Each of two micro servos swings a link through this lever, ±90° from level. From the servo's axis and the open end of its moulded cross horn: the horn's hub is 7.2 mm in diameter and 3.7 mm high, with four arms 4.4 mm wide reaching 5 mm, and an M2 x 5 screw with a 4 mm head goes into the shaft, whose end is at 2.5 mm. The servo's fixed collar ends 0.7 mm behind the horn. The link's eye, 4 mm thick with a 7.9 mm spherical seat, must be carried 13.4 mm off the axis and 11.2 mm forward, tilting up to 25°. Stall torque is 0.18 N m, or 14 N at the eye when level and 30 N at 60° up; near 77° lever and link lie in line and the force can go higher. The shop prints a 0.4 mm line and needs 200 a year.

A printed spline is out of reach with a 0.4 mm line, so the horn does that job. It lies in a pocket with 0.05 mm a side and drives the crank by its four arms.

The 5 mm thick hub has a 0.5 mm counterbore for the screw head. That leaves a web of about 0.8 mm, which the screw clamps on the horn. Two shallow steps in the pocket's roof let the printer bridge it round the hole.

The link runs on a 7.5 mm ball, with 0.2 mm of radial play in its seat. The crank is PETG, printed solid on its back face with the ball on top, so layers lie across the stud and its bending stress must stay low. At 14 N a plain stud with a 4.6 mm foot and a 3.6 mm neck would see about 10 MPa at both.

Stalled at 60° up, at 30 N, that foot would see 23 MPa across the layers, and near 77° it could see more. Printed PETG can part at 25 to 30 MPa there, so a stall from about 62° up could snap the stud. A 2 x 14 mm hardened steel pin is therefore glued in a hole, 14 mm deep, from the back face up the middle of the stud into the ball. The hole is cleared with a 2.1 mm drill after printing, so that air and spare glue can get past the pin. The stud's straight 2 mm is 6.8 mm in diameter, just inside the arm's tip; the tilted eye still clears it by 1 mm. Arm and ball each grip 6 mm of the pin, which takes roughly two thirds of the neck's bending. That leaves the neck's layers, still the crank's weak spot, about 8 MPa at 30 N and 19 MPa at 70 N. At 70 N the pin presses on the stud's plastic with up to about 36 MPa, and PETG yields near 45 MPa. Both reach their limits at about 90 N, which a stall between 72° and 82° up can pass. Nothing here caps the force near 77°, so it isn't yet shown that the crank bears stalls over its full ±90°: a pinned crank must still be stalled at steps from 60° to 90° up before a batch is printed.

The part in build123d (millimetres):

```python
"""Crank. Origin: the back face, on the servo's axis. The arm points along x; the servo's horn lies in the hub and drives it."""

import math
from build123d import *

ON_BASE = (Align.CENTER, Align.CENTER, Align.MIN)
KEY_GAP = 0.05  # a side, on flats that are pushed home
SMALL_LEAD_IN = 0.3  # on thin walls
LAYER = 0.1  # of the fine prints
OVERCUT = 0.1  # how far a shape reaches into the one it meets
HORN_HUB_D = 7.2
HORN_H = 3.7
HORN_ARM = (5, 4.4, 1.5)  # reach as clipped, width, thickness
CRANK_R = 13.4
CRANK_X = 11.3  # back face, from the servo's mounting face, as JOINT_X
CRANK_T = 4
CRANK_TIP_D = 7
HUB_D = 13
HUB_T = 5
HUB_BORE = 2.4
HUB_RECESS_D = 5.2
HUB_RECESS = 0.5
STUD_D = 6.8  # just inside the arm's tip
STUD_H = 2
STUD_NECK_D = 4.2  # where the neck leaves the stud
STUD_BORE = 2.1  # for a glued steel pin, 2 x 14
STUD_BORE_L = 14  # from the back face, into the ball
JOINT_D = 7.5  # link ball
JOINT_NECK_D = 3.6
JOINT_X = 22.5
YOKE_ARM_W = 5.6
JOINT_FLAT = YOKE_ARM_W / 2  # on the outer side of each link ball

joint, stud = JOINT_X - CRANK_X, CRANK_T + STUD_H
under_ball = joint - math.sqrt(JOINT_D**2 - JOINT_NECK_D**2) / 2
taper = math.asin((HUB_D - CRANK_TIP_D) / 2 / CRANK_R)
at_hub = (HUB_D / 2 * math.sin(taper), HUB_D / 2 * math.cos(taper))
at_tip = (CRANK_R + CRANK_TIP_D / 2 * math.sin(taper), CRANK_TIP_D / 2 * math.cos(taper))
with BuildPart() as crank:
    with Locations((CRANK_R, 0, joint)):  # link ball, with a flat on its outer side
        Sphere(JOINT_D / 2, rotation=(0, 0, 180))
    split(bisect_by=Plane.YZ.offset(CRANK_R + JOINT_FLAT), keep=Keep.BOTTOM)
    with Locations((CRANK_R, 0, stud)):
        Cone(STUD_NECK_D / 2, JOINT_NECK_D / 2, under_ball - stud + OVERCUT, align=ON_BASE)
    with Locations((CRANK_R, 0, CRANK_T)):
        Cylinder(STUD_D / 2, STUD_H, align=ON_BASE)
    with BuildSketch():
        Polygon((at_hub[0], -at_hub[1]), (at_tip[0], -at_tip[1]), at_tip, at_hub, align=None)
        with Locations((CRANK_R, 0)):
            Circle(CRANK_TIP_D / 2)
    extrude(amount=CRANK_T)
    Cylinder(HUB_D / 2, HUB_T, align=ON_BASE)
    with Locations((0, 0, HUB_T)):
        CounterBoreHole(HUB_BORE / 2, HUB_RECESS_D / 2, HUB_RECESS)
    with BuildSketch():  # pocket for the micro servo's cross horn
        Circle(HORN_HUB_D / 2 + KEY_GAP)
        with PolarLocations(0, 2, angular_range=180):
            Rectangle(2 * (HORN_ARM[0] + KEY_GAP), HORN_ARM[1] + 2 * KEY_GAP)
    extrude(amount=HORN_H, mode=Mode.SUBTRACT)
    chamfer(crank.faces().sort_by(Axis.Z)[0].inner_wires()[0].edges(), SMALL_LEAD_IN)
    with Locations((0, 0, HORN_H)):  # steps that let the printer bridge the pocket round the hole
        Box(2 * (HORN_ARM[0] + KEY_GAP), HUB_BORE, LAYER, align=ON_BASE, mode=Mode.SUBTRACT)
        Box(HUB_BORE, HUB_BORE, 2 * LAYER, align=ON_BASE, mode=Mode.SUBTRACT)
    with Locations((CRANK_R, 0, 0)):  # seat of the steel pin that stiffens stud and neck
        Cylinder(STUD_BORE / 2, STUD_BORE_L, align=ON_BASE, mode=Mode.SUBTRACT)

result = crank.part
```
